Drives the axle gear of a small solar toy car from its motor. 50,000 a year, pushed on by a child's hand.

Distances are from the motor's face:

- Shaft: smooth steel, 2 mm, ending at 8 mm. A bearing boss stands 1.2 mm out.
- Mating gear: 56 teeth, module 0.5, 20 degrees, 1.5 mm wide, no profile shift, teeth thinned by 0.2 mm. Its middle lies at 8.35 mm and drifts 0.5 mm each way.
- The motor turns 4.67 times for each turn of the gear.
- Centres are 17.15 mm, and the teeth must run 0.25 mm either side.
- Torque is 0.9 mN m at rest; speed is about 1,900 rpm.
- It runs dry, in summer heat up to 60 °C and in damp air.
- Nothing but the fit may hold it on the shaft.

The ratio asks for 12 teeth, which would be undercut at 20 degrees. A profile shift of 0.3 cures that and gives the 17.15 mm centres. Roots 1.55 modules deep let the gears close up by 0.25 mm without touching bottom.

The gear runs right at the shaft's end, so the pinion must reach past it. It is 10 mm long: the shaft bottoms after 5.5 mm, and the teeth carry on well beyond the gear's drift. Behind the seat a 1.3 mm core takes out thick material, and the far end is closed, 1.5 mm thick.

A smooth shaft in a plain moulded bore would be either loose or too tight. The bore is 2.1 mm, with three ribs that stand in to 1.9 mm and crush on the shaft. About 35 N should seat it, still to be tested. A conical mouth guides the shaft in.

PA6 suits small, tough teeth that run dry. It is injection moulded, filled from the middle of the closed end.

CAD program (build123d, mm):

```python
"""Pinion. Its open end lies on z = 0, 2.5 mm from the motor's face, and z points away from the motor."""

from math import acos, cos, pi, radians, sin, tan
from build123d import *

MOTOR_SHAFT_D = 2
MODULE, PRESSURE_ANGLE, ROOT_FILLET = 0.5, 20, 0.15
DEDENDUM = 1.55 * MODULE
PINION_TEETH, PINION_SHIFT, PINION_L = 12, 0.3, 10
PINION_SEAT, PINION_CORE_D, PINION_END = 5.5, 1.3, 1.5  # the shaft bottoms in its seat; behind it the pinion is cored
PINION_BORE, PINION_MOUTH_D = MOTOR_SHAFT_D + 0.1, 2.6
CRUSH_RIBS, CRUSH_RIB_D, CRUSH = 3, 0.5, 0.05  # only these ribs grip the smooth 2 mm shaft: about 35 N seats the pinion
DRAFT = 1
ON_BASE = (Align.CENTER, Align.CENTER, Align.MIN)


def spur_outline(teeth, shift=0, thinning=0):
    """Involute teeth, with a tooth on +x."""
    alpha = radians(PRESSURE_ANGLE)
    pitch = MODULE * teeth / 2
    base, root, tip = pitch * cos(alpha), pitch + shift * MODULE - DEDENDUM, pitch + (shift + 1) * MODULE
    start = max(base, root)

    def flank(r, middle, side):
        roll = acos(min(base / r, 1))
        half = (pi / 2 + 2 * shift * tan(alpha) - thinning / MODULE) / teeth + (tan(alpha) - alpha) - (tan(roll) - roll)
        return r * cos(middle + side * half), r * sin(middle + side * half)

    with BuildSketch(mode=Mode.PRIVATE) as outline:
        with BuildLine():
            for k in range(teeth):
                middle, following = 2 * pi * k / teeth, 2 * pi * (k + 1) / teeth
                for side in (-1, 1):
                    if root < start:
                        Line(flank(root, middle, side), flank(start, middle, side))
                    ThreePointArc(*[flank(r, middle, side) for r in (start, (start + tip) / 2, tip)])
                RadiusArc(flank(tip, middle, -1), flank(tip, middle, 1), -tip)
                RadiusArc(flank(root, middle, 1), flank(root, following, -1), -root)
        make_face()
        fillet(outline.vertices().filter_by(lambda v: Vector(v).length < root + 0.01), ROOT_FILLET)
    return outline.sketch


with BuildPart() as pinion:
    extrude(spur_outline(PINION_TEETH, PINION_SHIFT), amount=PINION_L)
    with BuildSketch():
        Circle(PINION_BORE / 2)
        with PolarLocations((MOTOR_SHAFT_D + CRUSH_RIB_D) / 2 - CRUSH, CRUSH_RIBS):
            Circle(CRUSH_RIB_D / 2, mode=Mode.SUBTRACT)
    extrude(amount=PINION_SEAT, mode=Mode.SUBTRACT)
    Cone(PINION_MOUTH_D / 2, 0, PINION_MOUTH_D / 2, align=ON_BASE, mode=Mode.SUBTRACT)
    with BuildSketch(Plane.XY.offset(PINION_SEAT)):
        Circle(PINION_CORE_D / 2)
    extrude(amount=PINION_L - PINION_END - PINION_SEAT, taper=DRAFT, mode=Mode.SUBTRACT)

result = pinion.part
```
